A robot's tool end has an electrical socket in a pocket. When no tool is plugged in, the pocket needs a dust cover.

- The tool end is a cylinder 90 mm across. The pocket is cut into its side, 25 mm round the cylinder by 15 mm along it, with 2 mm corners. Its flat floor lies 39.5 mm from the cylinder's axis.
- In the middle of the floor the socket's flange, 12 mm across, stands 2.5 mm high. The cover must not press on it.
- The socket is sealed by itself, so the cover keeps out dust and crumbs only.
- It must stay in while the arm swings at full speed, yet come out with a fingernail.
- It may stand at most 1 mm proud, and must follow the curve.
- No screws and no loose hardware. 400 a year.

A soft plug can hold itself, so the cover is one piece of EPDM, compression moulded.

If the whole side wall gripped, it would be hard to push in and harder to pull out. One bead, 0.6 mm wide and 0.2 mm oversize all round, does the gripping near the floor. Below it the edge tapers in to find the pocket; above it the body has 0.15 mm of play.

The outer face is curved to a radius of 45.4 mm, so it stands 0.4 mm proud and follows the cylinder. A hollow 3 mm deep clears the socket's flange by 0.5 mm and leaves 2.9 mm of rubber over it.

At one end a notch 6 mm long lets a fingernail in. It widens below into an undercut, which leaves a ledge to lift by. The rubber stretches off the mould there.

CAD program (build123d, mm):

```python
"""Port cover."""

import functools
import math
from dataclasses import dataclass
from build123d import *

PILOT_PLAY = 0.02
BOND = 0.1  # glue gap, on the diameter
BEARING_GRIP = 0.01  # a journal is at most this much over its bearing's bore (k5)
END_GAP = 0.5  # along the axis, where the tolerances of a whole joint add up


@dataclass(frozen=True)
class Reducer:  # hollow strain wave unit with crossed roller output bearing
    size: int
    flange_d: float
    flange_t: float
    pcd: float
    screw: tuple
    body_d: float
    depth: float  # seat to the end of the body
    out_z: float  # seat to the output face
    in_z: float  # seat to the input face
    bore: float
    shaft_d: float
    out_d: float
    out_pcd: float
    out_n: int
    out_screw: tuple
    in_d: float
    in_pcd: float
    rated: float
    peak: float
    grams: tuple  # housing, output, input


@dataclass(frozen=True)
class Motor:  # frameless, 48 V
    d: float
    stack: float
    length: float  # over the end windings
    gap_d: float
    bore: float
    rim: float
    torque: float
    amps: float  # at the most torque that the joint holds without end
    grams: tuple  # stack with the copper in its slots, end windings, rotor


@dataclass(frozen=True)
class Brake:  # slim spring-applied disc brake
    d: float
    length: float
    pcd: float
    grip: float  # under the screw heads
    screw: int
    torque: float
    watts: float
    grams: tuple  # body, disc


@dataclass(frozen=True)
class Drive:  # board, encoders and retaining plate under a cap
    name: str
    board_d: float
    hole_d: float
    post_r: float  # standoffs of board and plate
    plate_post: int  # board to plate
    cap_post_r: float
    plug_r: float
    ring_d: float  # output encoder ring
    reader_d: float
    reader_bore: float
    encoder_grams: tuple  # reader, motor ring, output ring
    grommet_d: float
    bus_nets: tuple  # of both bus plugs, from pin 1 on
    wire: str  # motor leads

    def plug(self, ref):
        return self.plug_r + PLUGS[ref][0], PLUGS[ref][1]


@dataclass(frozen=True)
class Size:
    name: str
    d: float
    length: float  # output end to the top of the cap
    branch_z: float
    branch_x: float
    seam: float
    cap_depth: tuple  # at the branch, and opposite
    cap_edge: float
    collar: tuple  # diameter and end of its land, end of its cone
    link_d: float  # the tube that a collar of this size takes
    wall: float
    spigot_d: float
    coupling_n: int
    coupling_screw: tuple
    coupling_z: float
    collar_pins: tuple  # lengths of the key pin and of the three others
    seat: float  # depth of the reducer's seat
    ring: float  # thickness of that seat
    web: float  # output flange under its screw heads
    rear_wall: float
    carrier_t: float
    carrier_screw_r: float
    bearing: tuple  # number, bore, outside, width, inner ring's outside
    wave: tuple  # strip and free height of the wave washer that preloads it
    tube_d: float  # cable tube
    board_post: int
    leads: tuple  # free lengths: motor, brake, encoder
    bus: tuple  # free lengths to the plugs: from the grommet, from the tie
    bundle: float  # the wires in the shaft together
    reducer: Reducer
    motor: Motor
    brake: Brake
    drive: Drive

    r = property(lambda j: j.d / 2)
    branch_r = property(lambda j: j.r - 0.5)
    neck_r = property(lambda j: j.r - BAND_T)
    mouth_r = property(lambda j: j.r - SKIRT)
    throat_r = property(lambda j: j.spigot_d / 2 - SHOULDER)
    neck_z = property(lambda j: -j.seam - TRIM_W)
    spigot_r = property(lambda j: (j.spigot_d - PILOT_PLAY) / 2)
    out_face = property(lambda j: j.seat - j.reducer.out_z)
    in_face = property(lambda j: j.seat + j.reducer.in_z)
    hub_end = property(lambda j: min(-SPIGOT, j.out_face - 7))
    tie_r = property(lambda j: j.tube_d / 2 + 4)
    bulkhead = property(lambda j: j.seat + j.reducer.depth + 1.5)
    stator_r = property(lambda j: (j.motor.d + BOND) / 2)
    barrel_r = property(lambda j: j.motor.d / 2 + 4)
    rotor_z = property(lambda j: j.in_face + 1.5)
    stack_z = property(lambda j: j.rotor_z + MAGNET_OVERHANG)
    stack_end = property(lambda j: j.stack_z + j.motor.stack)
    winding_end = property(lambda j: j.stack_end + (j.motor.length - j.motor.stack) / 2)
    lead_r = property(lambda j: round((j.motor.d + j.motor.gap_d) / 2 - 1) / 2)
    wall_z = property(lambda j: j.winding_end + 1)
    carrier_z = property(lambda j: j.wall_z + j.rear_wall)
    carrier_top = property(lambda j: j.carrier_z + j.carrier_t)
    carrier_r = property(lambda j: j.drive.post_r + SINK_W / 2)
    journal_d = property(lambda j: j.bearing[1] + BEARING_GRIP)
    pilot_d = property(lambda j: j.bearing[2] + 6)
    brake_z = property(lambda j: j.carrier_top - 2.5)
    board_z = property(lambda j: j.carrier_top + j.board_post)
    pad_z = property(lambda j: j.board_z - PAD_FITTED)
    board_top = property(lambda j: j.board_z + BOARD_T)
    plate_z = property(lambda j: j.board_top + j.drive.plate_post)
    plate_top = property(lambda j: j.plate_z + PLATE_T)
    ring_z = property(lambda j: j.plate_z - READER_T - ENCODER_GAP - RING_T)
    shaft_end = property(lambda j: j.ring_z - END_GAP)
    tube_end = property(lambda j: j.plate_z - GROMMET_LIP - END_GAP)
    register_r = property(lambda j: j.r - RIM_W)
    register_z = property(lambda j: j.length - j.cap_depth[1] - 2)
    disc_r = property(lambda j: round(0.28 * j.d))
    flats = property(lambda j: j.bearing[1] - 1.2)


MOTOR_RAIL = "+48V"
CONTROL_RAIL = "+48V_CTL"
WRIST_DRIVE = Drive("Wrist", board_d=76, hole_d=24, post_r=34, plate_post=15, cap_post_r=20.5, plug_r=28, ring_d=23, reader_d=36, reader_bore=16,
                    encoder_grams=(13, 11, 4), grommet_d=13, wire="AWG22", bus_nets=(MOTOR_RAIL, CONTROL_RAIL, "CANH", "GND", None, "CANL"))
SMALL = Size("Small", d=90, length=121, branch_z=60, branch_x=55, seam=9, cap_depth=(7, 47), cap_edge=5, collar=(82, 7, 17), link_d=65,
             wall=4, spigot_d=79, coupling_n=12, coupling_screw=(3, 8), coupling_z=-5.2, collar_pins=(14, 10), seat=10, ring=7, web=4, rear_wall=5,
             carrier_t=7, carrier_screw_r=26, bearing=(6803, 17, 26, 5, 19.9), wave=(0.35, 1.9), tube_d=12, board_post=12,
             leads=(90, 50, 31), bus=(39, 41), bundle=2.7, drive=WRIST_DRIVE,
             reducer=Reducer(17, flange_d=84, flange_t=7, pcd=74, screw=(3, 12), body_d=64, depth=28.5, out_z=20, in_z=35.5, bore=19, shaft_d=24,
                             out_d=54, out_pcd=40, out_n=12, out_screw=(3, 8), in_d=32, in_pcd=25.5, rated=24, peak=54, grams=(680, 200, 100)),
             motor=Motor(60, stack=10, length=19, gap_d=43, bore=33, rim=1.8, torque=0.5, amps=4.1, grams=(68, 70, 54)),
             brake=Brake(44, length=12, pcd=37, grip=8.5, screw=12, torque=0.35, watts=5, grams=(80, 6)))
MAGNET_OVERHANG = 2
SKIRT = 2.3
SPIGOT = 14
SHOULDER = 3
BAND_T = 2
TRIM_W = 2.5
BOARD_T = 1.6
PLATE_T = 3
SINK_W = 8
PAD_FITTED = 1.2
READER_T, RING_T, ENCODER_GAP = 5, 4.2, 0.5  # dual encoder
GROMMET_LIP = 1
PLUGS = {"J1": (2, -32), "J2": (2, -65), "J3": (-2.5, 158), "J4": (4, 230), "J5": (0, 184)}  # branch, tube, motor, brake, encoder: out from plug_r, angle
RIM_W = 3.5  # the housing's wall where it is bored to centre the cap
HEAD_L = 40
PORT_W, PORT_H, PORT_R, PORT_Z = 25, 15, 2, -23
PORT_FLOOR = SMALL.r - 5.5  # the port is a closed pocket with a sealed socket in its floor
BUNG_PLAY, BEAD_GRIP, BEAD_Z, BEAD_W, BUNG_HOLLOW = 0.15, 0.2, 1, 0.6, (12.4, 17, 3)  # the port's cover grips by one thin bead
NAIL_NOTCH = (6, 1.2)  # in the cover's end, with a ledge to lift it by
DOWN = (Align.CENTER, Align.CENTER, Align.MAX)


def polar(r, angle, z=0):
    return r * math.cos(math.radians(angle)), r * math.sin(math.radians(angle)), z


def radial(r, angle, z):
    """A place on a round wall, looking outward."""
    return Location(Plane(origin=polar(r, angle, z), x_dir=(0, 0, 1), z_dir=polar(1, angle)))


PORT = radial(PORT_FLOOR, 0, PORT_Z)


@functools.cache
def make_port_cover():
    """A hollow rubber dust cover, curved like the head: a lead-in, one bead that grips, and a body with play."""
    (notch_l, notch_w), end, ledge = NAIL_NOTCH, PORT_W / 2, BEAD_Z + 2 * BEAD_W
    with BuildPart() as cover:
        for z, over in ((0, -0.4), (BEAD_Z, BEAD_GRIP), (BEAD_Z + BEAD_W, BEAD_GRIP), (ledge, -BUNG_PLAY), (7, -BUNG_PLAY)):
            with BuildSketch(Plane(PORT).offset(z)):
                RectangleRounded(PORT_H + 2 * over, PORT_W + 2 * over, PORT_R + over)
        loft(ruled=True)
        Cylinder(SMALL.r + 0.4, HEAD_L, align=DOWN, rotation=(0, 0, 180), mode=Mode.INTERSECT)
        with BuildSketch(Plane(PORT)):
            RectangleRounded(*BUNG_HOLLOW[:2], 3)
        extrude(amount=BUNG_HOLLOW[2], mode=Mode.SUBTRACT)
        with BuildSketch(Plane((PORT_FLOOR + ledge, end, PORT_Z), x_dir=(1, 0, 0), z_dir=(0, 0, 1))):
            Polygon((0, 0), (0, -2 * notch_w), (1, -2 * notch_w), (1, -notch_w), (5, -notch_w), (5, 0), align=None)
        extrude(amount=notch_l / 2, both=True, mode=Mode.SUBTRACT)
    return cover.part


result = make_port_cover()
```
